- Sprung finger that holds a glass slide in the corner between an end stop on the right and a bar behind. 1,500 a year.
- Datum: pivot axis and the plate under the slide; x right, y back, finger shut.
- Slide: 75 to 76.2 x 25 to 26 x 1 to 1.2 mm. The free front corner of a 76 x 26 slide lies at x 7.8, y -20.9.
- Pivot: brass, with a 2.57 mm square end in line with x and y, and a tail to be spread from below.
- Bracket: underside 1.45 mm above the plate. Its post, x -3.8 to -1.6 and y 3.3 to 5.1, stops the shut finger.
- Spring: a 0.7 mm wire leg points down at x 2.51, y 0.67. Rate 35 N mm per radian, wound 22° when shut.
- Swing: 52° clockwise from above. The open finger must leave the slide's path, x 7.6 and beyond, free.
- It must not rub on the plate. Ethanol wipes.

The finger has to push the slide two ways at once, from one corner. Its inner edge is a hollow curve that reaches past the corner. With a 76 x 26 slide it is swung out about 35°, so the spring gives 35 x (57/57.3) = 35 N mm, or 1.6 N at 22.3 mm. The edge there slants so that most of this pushes the slide endwise and the rest pushes it back. Fully open, the whole finger lies about 3 mm clear of the slide's path.

Steel sheet 1.2 mm thick fits under the bracket with 0.2 mm left above the plate, and still meets a 1 mm slide. The outline is laser-cut, as dies would not pay at 1,500 a year.

A 2.6 mm square hole carries the torque. The countersink below it, 4 mm across, takes the spread tail flush, so nothing scrapes the plate. A 0.8 mm hole holds the spring's leg. A heel behind the pivot meets the post. The finger is tumbled and nickel-plated.

The model, in build123d:

```python
"""Curved finger; z = 0 is its underside, 0.2 mm above the plate."""

from math import acos, degrees, hypot
from build123d import *

UP = (Align.CENTER, Align.CENTER, Align.MIN)
CORNER_R = 1.1  # corners of the tip
FINGER_T = 1.2
SQUARE = 2.6
HEEL_X = (-1.6, 0.5)
HEEL_Y = 4.6
FINGER_INNER = [(6.9, -2.5), (15.3, -10.6), (30.9, -18.4)]
FINGER_OUTER = [(29.7, -21.7), (10.4, -13.9), (-2.5, -2.3)]
RIVET_D = 4
WIRE = 0.7
COIL_R = 2.25
COILS = 4.875
LEG_BEND = 1.2
LEG_RUN = 0.1
LEG_HOLE = WIRE + 0.1


def polar(r, angle):
    return Vector(r, 0).rotate(Axis.Z, angle)


LEG_AT = Vector(COIL_R, -LEG_RUN - LEG_BEND).rotate(Axis.Z, -360 * COILS)


def finger_outline():
    hub = hypot(*FINGER_OUTER[2])
    heel = polar(hub, degrees(acos(HEEL_X[0] / hub)))
    with BuildSketch(mode=Mode.PRIVATE) as outline:
        with BuildLine():
            Polyline(heel, *[(x, HEEL_Y) for x in HEEL_X], FINGER_INNER[0])
            ThreePointArc(FINGER_INNER)
            Line(FINGER_INNER[2], FINGER_OUTER[0])
            ThreePointArc(FINGER_OUTER)
            ThreePointArc(FINGER_OUTER[2], (-hub, 0), heel)
        make_face()
        fillet(outline.vertices().sort_by(Axis.X)[-2:], CORNER_R)
        Circle(SQUARE / 2, mode=Mode.SUBTRACT)
    return outline.face()


with BuildPart() as finger:
    extrude(finger_outline(), FINGER_T)
    with Locations(Rot(180, 0, 0)):
        CounterSinkHole(SQUARE / 2, RIVET_D / 2, counter_sink_angle=90)
    Box(SQUARE, SQUARE, FINGER_T, align=UP, mode=Mode.SUBTRACT)
    with Locations(LEG_AT):
        Hole(LEG_HOLE / 2)

result = finger.part
```
